At one end of a sweeping roller, this part passes the torque from the drive pulley to the roller: 0.035 N·m in use, 0.17 N·m stalled, at 1,300 rpm. It must also keep hair from creeping toward the drive. The roller is pulled out by hand for cleaning.

Distances run outward from the end face of the roller's tube, in mm:
- Tube: ABS, 17 outside, 6 bore.
- Wall of the housing at 3.5, with a notch 8.8 wide.
- Round channel about the roller's end, 23.4 across.
- Pulley: a 5.8 square socket that opens at 8.9 and tapers by 0.6° a side. In its middle a 2.4 mm pin ends at 13.4. It stops the roller's end float, which should be about 0.4 here.

Make 50,000 a year.

The pulley's socket settles the outer end: a square peg that slides in and out by hand. It is 5.5 mm across, with rounded corners and a slight taper, and ends at 13 mm. That gives 4.1 mm of engagement and 0.4 mm to the pin.

A plug 8 mm long and 5.94 mm across is glued into the tube. When stalled, the glue sees about 170 ÷ (150 mm² × 3 mm) = 0.4 MPa, and the peg about 6 MPa in torsion. ABS carries both, and the same glue suits tube and cap.

Between them a flange 21.6 mm across and 2 mm thick stands out past the tube. It holds hair back and clears the housing's wall by 1.5 mm.

A tapered hole cores the plug and peg from inside, so that they don't sink in the mould. It stops 1.8 mm short of the peg's tip, because the pin needs a closed face to press on.

CAD program (build123d, mm):

```python
"""Drive cap."""

import math
from build123d import *

DRAFT = 1
LEAST_DRAFT = 0.6
LEAD = 0.3
CORE_R = 8.5
CORE_X = 73.5
CORE_BORE = 6
PEG = 5.5
PEG_X = -86.5


def tan(degrees):
    return math.tan(math.radians(degrees))


def outline(*corners):
    """A polygon; a third number rounds that corner."""
    area = sum(a[0] * b[1] - a[1] * b[0] for a, b in zip(corners, corners[1:] + corners[:1]))
    face = Face(Wire.make_polygon([c[:2] for c in corners[::1 if area > 0 else -1]]))
    for x, y, r in (c for c in corners if len(c) == 3 and c[2]):
        face = face.fillet_2d(r, [face.vertices().sort_by_distance((x, y, 0))[0]])
    return face


def rect(x0, x1, y0, y1, r=0):
    return outline((x0, y0, r), (x1, y0, r), (x1, y1, r), (x0, y1, r))


def centred(w, h, r=0, at=(0, 0), turn=0):
    return Pos(*at) * Rot(0, 0, turn) * rect(-w / 2, w / 2, -h / 2, h / 2, r)


def disc(d, at=(0, 0)):
    return Face(Wire.make_circle(d / 2, Plane((*at, 0))))


def faces_of(shapes):
    return [f for s in (shapes if isinstance(shapes, (list, tuple)) else [shapes]) for f in s.faces()]


def prisms(shapes, start, end, draft=DRAFT, plane=Plane.XY):
    """Outlines drawn at start and extruded to end, narrowing on the way by the draft."""
    solids = []
    for face in faces_of(shapes):
        solid = Solid.extrude(Pos(0, 0, start) * face, (0, 0, end - start))
        if draft:
            walls = [f for f in solid.faces() if abs(f.normal_at().Z) < 0.5]
            solid = solid.draft(walls, Plane((0, 0, start), z_dir=(0, 0, end - start)), draft)
        solids.append(plane.location * solid)
    return solids


def prism(*sizes, **more):
    return prisms(*sizes, **more)[0]


def pad(*sizes, **more):
    add(prisms(*sizes, **more))


def cut(*solids):
    add(list(solids), mode=Mode.SUBTRACT)


def turned(*corners, at=(0, 0)):
    """A profile of (radius, z) revolved about an upright axis; its seam lies toward +y."""
    return Pos(*at) * Solid.revolve(Plane.YZ.location * outline(*corners), 360, Axis.Z)


def roller_cap(hollow):
    """A hair guard on a plug, cored out up to hollow."""
    plug, long = CORE_BORE / 2 - 0.03, 8
    end = plug - long * tan(LEAST_DRAFT)
    add(turned((0, 2), (CORE_R + 2.3, 2), (CORE_R + 2.3, 0), (plug, 0), (end, LEAD - long), (end - LEAD, -long), (0, -long)))
    return prism(disc(2.5), -long, hollow, LEAST_DRAFT)


with BuildPart() as cap:
    core = roller_cap(-PEG_X - CORE_X - 1.8)
    pad(centred(PEG, PEG, 0.8), 2, -PEG_X - CORE_X, LEAST_DRAFT)
    cut(core)

result = cap.part
```
